A flat piece closes the top of a robot's forearm and carries the vertical lift and two motors. Distances run from the elbow axis along the arm, heights from the piece's underside. The casting's rim below is 142 mm wide, rounded about 600, and takes M6 screws at 190, 316, 492 and 605. The quill passes at 600, and two 16 mm rods at 539, 46 mm to each side. A ball screw at 538 runs in a pair of 32 mm bearings, 18 mm high together, and pushes with 1,900 N either way; its 36 mm nut may come down to height 9 in a crash. Dampers at 573, 43 mm to each side, then press with 4.5 kN each. A tower frame stands between 442 and 516. Motors 80 and 60 mm square stand at 398 and 245 and slide to tension their belts. Each year 200 are wanted, light, for indoor use.

Almost every feature is a hole or a window, so I cut a blank from 19.05 mm plate of 6061 by laser and machine only what must fit.

The ball screw sets the thickness. From below, the bearing pair sits 5 mm deep; from above, a 38 mm pocket 11 deep gives the nut its crash room; a 3 mm lip between them takes the screw's upward thrust. 1,900 N on that lip is about 6 MPa in shear. The rest of the bearings stands below, where a cap can clamp it.

Each damper presses about 20 mm inside the rim: 90 N m on a strip 50 mm wide, some 30 MPa.

The motors pass through windows of 86 x 84 and 76 x 64 mm. The slots beside them are 14 and 19 mm long, for tension and for threading the longer belt. The rods get 18 mm holes and never touch.

The bearing seat is bored in one set-up with the two dowel holes, so the screw lands in line with the casting's bushings.

The model, in FreeCAD:

```python
"""Deck."""

import math

import FreeCAD as App
import Part
from FreeCAD import Vector


def polar(pcd, count, start=0.0, centre=(0, 0)):
    turns = [math.radians(start + 360 * k / count) for k in range(count)]
    return [(centre[0] + pcd / 2 * math.cos(a), centre[1] + pcd / 2 * math.sin(a)) for a in turns]


def both_sides(*points):
    return [(x, side * y) for x, y in points for side in (1, -1)]


M = {3: dict(pitch=0.5, core=2.5, clear=3.4, counterbore=6.5, depth=8),  # depth: of a blind thread
     4: dict(pitch=0.7, core=3.3, clear=4.5, counterbore=8, depth=10),
     6: dict(pitch=1, core=5, clear=6.6, counterbore=11, depth=15)}
B7002 = dict(outside=32, width=9)
LEAD_IN = 0.5
DRILL_POINT = 140
DOWEL = 6
DOWEL_DEPTH = 8
SHEET = 1.52
COVER_SCREW = 3
LINK = 600
FORE_HALF = 71
FORE_RIBS = (-486, -322, -190)
QUILL_X, SCREW_X, J3_X, J4_X = -LINK, -538, -398, -245  # the screw stands between the rods, as near the quill as it can
ROD_BACK = 61
ROD_Y = 46
RODS = both_sides((QUILL_X + ROD_BACK, ROD_Y))
ROD_HOLE = 18
DECK_SCREWS = both_sides((-605, 58), (-492, 54), (-316, 58), (FORE_RIBS[-1], 55))  # the second pair holds the deck down inside the post, where a hex bit on a long bar reaches it from above
DECK_DOWELS = [(-480, 58), (-328, -58)]
SMALL_EYE = 8
DECK_EYE = (-190, -22)
DECK_T, DECK_HALF, DECK_TAIL, DECK_TAIL_HALF, DECK_QUILL_HOLE = 19.05, FORE_HALF - SHEET, -178, 63, 70
J3_WINDOW, J4_WINDOW, WINDOW_CORNER = (86, 84), (76, 64), 6
SLOT_W, J3_SLOT, J4_SLOT, J4_SLACK = 6.35, 14, 19, 2.5  # J4's window and slots reach further forward, so that its belt passes a flange
J3_SLOTS = (28, 49)
J4_SLOTS = (22, 41)
BUMPER_STUD, BUMPER_AT = (6, 6), (27, 43)
BUMPERS = both_sides((QUILL_X + BUMPER_AT[0], BUMPER_AT[1]))
NUT_ROOM = (38, 11)
SCREW_CAP = dict(proud=13, pcd=49)  # proud: how far the pair of bearings stands out of its seat
BEARING_LIP = 3
POST_DEPTH = 74
POST_BEAD = 14
POST_SCREW = 6
POST_SINK = 7
POST_DOWEL_Y = (-41, 41)
BRAKE_BOARD = (76, 38)
BOARD_EDGE = 4
BRAKE_BOARD_AT = (-319, 0)
DECK_EARTHS = [(-341, -50), (J3_X, -58)]
CLIP_AT = (-190, 22)
TOWER_BACK = -442
POST_X, POST_FRONT = TOWER_BACK - 8, TOWER_BACK - POST_DEPTH
POST_SCREWS, POST_DOWELS = both_sides((POST_X, 52), (POST_FRONT + POST_BEAD / 2, 61)), [(POST_X, y) for y in POST_DOWEL_Y]  # alike at both ends
NOSE_SCREW_X = -590
HOOD_BACK = -295
HOOD_EDGE = 9.5
HOOD_FEET = both_sides((-284, 54))
PANEL_SCREWS = [-430, HOOD_BACK - HOOD_EDGE]
TOWER_SCREWS = [NOSE_SCREW_X, POST_X]
FLIP = App.Rotation(Vector(1, 0, 0), 180)


def above(points, z):
    """Places on a face that looks up; the Z of a place points out of the metal."""
    return [App.Placement(Vector(x, y, z), App.Rotation()) for x, y in points]


def below(points, z):
    return [App.Placement(Vector(x, y, z), FLIP) for x, y in points]


def facing(points, normal):
    turn = App.Rotation(Vector(0, 0, 1), Vector(*normal))
    return [App.Placement(Vector(*p), turn) for p in points]


def on_flanks(points, half):
    """Places at (x, height) on both side faces."""
    return [place for side in (1, -1) for place in facing([(x, side * half, h) for x, h in points], (0, side, 0))]


def corners(width, height, centre=(0, 0)):
    return [(centre[0] + i * width / 2, centre[1] + j * height / 2) for i in (-1, 1) for j in (-1, 1)]


def turned(profile):
    """A solid of revolution about Z from (diameter, z) corners."""
    points = [Vector(d / 2, 0, z) for d, z in profile]
    face = Part.Face(Part.makePolygon(points + points[:1]))
    return face.revolve(Vector(0, 0, 0), Vector(0, 0, 1), 360)


def bore(part, profile, places):
    """Sinks a hole of this (diameter, depth) profile at each place."""
    cutter = turned([(0, 0), *[(d, -depth) for d, depth in profile], *([(0, -profile[-1][1])] if profile[-1][0] else [])])
    return part.cut([cutter.transformed(place.toMatrix()) for place in places])


def drill_tip(d):
    return d / 2 / math.tan(math.radians(DRILL_POINT / 2))


def plain(d, depth):
    return [(d, 0), (d, depth)]


def seat(d, depth):
    return [(d + 2 * LEAD_IN, 0), (d, LEAD_IN), (d, depth)]


def tapped(m, depth=None):
    depth, core = depth or M[m]["depth"], M[m]["core"]
    end = depth + 3 * M[m]["pitch"]
    return [(m, 0), (m, depth), (core, depth), (core, end), (0, end + drill_tip(core))]


def reamed(d=DOWEL, depth=DOWEL_DEPTH):
    return [(d, 0), (d, depth), (d - 0.2, depth), (d - 0.2, depth + 1), (0, depth + 1 + drill_tip(d - 0.2))]


def counterbored(m, sink, through):
    wide, clear = M[m]["counterbore"], M[m]["clear"]
    return [(wide, 0), (wide, sink), (clear, sink), (clear, through)]


def cap_holes(cap, centre=(0, 0)):
    return polar(cap["pcd"], 4, 45, centre)


def slot_holes(slots, x=0):
    return corners(2 * slots[0], 2 * slots[1], (x, 0))


def board_holes(size, centre=(0, 0)):
    return corners(size[0] - 2 * BOARD_EDGE, size[1] - 2 * BOARD_EDGE, centre)


BRAKE_BOARD_HOLES = board_holes(BRAKE_BOARD[::-1], BRAKE_BOARD_AT)


def upright_edges(shape):
    return [e for e in shape.Edges if abs(e.CenterOfMass.z - DECK_T / 2) < 0.01]


def window(x, size):
    box = Part.makeBox(size[0], size[1], DECK_T, Vector(x - size[0] / 2, -size[1] / 2, 0))
    return box.makeFillet(WINDOW_CORNER, upright_edges(box))


def slot(length, x, y):
    r, half = SLOT_W / 2, (length - SLOT_W) / 2
    a, b = Vector(x - half, y - r, 0), Vector(x + half, y - r, 0)
    c, d = Vector(x + half, y + r, 0), Vector(x - half, y + r, 0)
    wire = Part.Wire([
        Part.LineSegment(a, b).toShape(),
        Part.Arc(b, Vector(x + half + r, y, 0), c).toShape(),
        Part.LineSegment(c, d).toShape(),
        Part.Arc(d, Vector(x - half - r, y, 0), a).toShape(),
    ])
    return Part.Face(wire).extrude(Vector(0, 0, DECK_T))


def deck_plate():
    sides = Part.makePolygon([Vector(x, y, 0) for x, y in (
        (QUILL_X, -DECK_HALF), (HOOD_BACK, -DECK_HALF), (HOOD_BACK, -DECK_TAIL_HALF), (DECK_TAIL, -DECK_TAIL_HALF),
        (DECK_TAIL, DECK_TAIL_HALF), (HOOD_BACK, DECK_TAIL_HALF), (HOOD_BACK, DECK_HALF), (QUILL_X, DECK_HALF))])
    nose = Part.Arc(Vector(QUILL_X, DECK_HALF, 0), Vector(QUILL_X - DECK_HALF, 0, 0), Vector(QUILL_X, -DECK_HALF, 0))
    plate = Part.Face(Part.Wire([*sides.Edges, nose.toShape()])).extrude(Vector(0, 0, DECK_T))
    plate = plate.makeFillet(WINDOW_CORNER, [e for e in upright_edges(plate) if abs(e.CenterOfMass.x - DECK_TAIL) < 0.01])
    return plate.cut([
        Part.makeCylinder(DECK_QUILL_HOLE / 2, DECK_T, Vector(QUILL_X, 0, 0)),
        window(J3_X, J3_WINDOW),
        window(J4_X - J4_SLACK, J4_WINDOW),
    ])


DECK_SLOTS = [(J3_SLOT, slot_holes(J3_SLOTS, J3_X)), (J4_SLOT, slot_holes(J4_SLOTS, J4_X - J4_SLACK))]
DECK_EDGE_HOLES = on_flanks([(x, DECK_T / 2) for x in TOWER_SCREWS + PANEL_SCREWS], DECK_HALF) + facing([(QUILL_X - DECK_HALF, 0, DECK_T / 2)], (-1, 0, 0))
SCREW_SEAT = 2 * B7002["width"] - SCREW_CAP["proud"]
BUMPER_THREAD = BUMPER_STUD[1] + 1.5

screw, lip = [(SCREW_X, 0)], B7002["outside"] - 2 * BEARING_LIP
deck = deck_plate()
deck = deck.cut([slot(length, x, y) for length, places in DECK_SLOTS for x, y in places])
deck = bore(deck, seat(B7002["outside"], SCREW_SEAT) + [(lip, SCREW_SEAT), (lip, DECK_T)], below(screw, 0))
deck = bore(deck, plain(*NUT_ROOM), above(screw, DECK_T))
deck = bore(deck, tapped(4), below(cap_holes(SCREW_CAP, *screw), 0))
deck = bore(deck, plain(ROD_HOLE, DECK_T), below(RODS, 0))
deck = bore(deck, plain(M[6]["clear"], DECK_T), below(DECK_SCREWS, 0))
deck = bore(deck, counterbored(POST_SCREW, POST_SINK, DECK_T), below(POST_SCREWS, 0))
deck = bore(deck, reamed(), below(DECK_DOWELS, 0))
deck = bore(deck, reamed(), above(POST_DOWELS, DECK_T))
deck = bore(deck, tapped(BUMPER_STUD[0], BUMPER_THREAD), above(BUMPERS, DECK_T))
deck = bore(deck, tapped(3), above(BRAKE_BOARD_HOLES, DECK_T))
deck = bore(deck, tapped(4), above([*DECK_EARTHS, CLIP_AT, *HOOD_FEET], DECK_T))
deck = bore(deck, plain(SMALL_EYE, DECK_T), above([DECK_EYE], DECK_T))
deck = bore(deck, tapped(COVER_SCREW), DECK_EDGE_HOLES)

result = deck
Part.show(result)
```
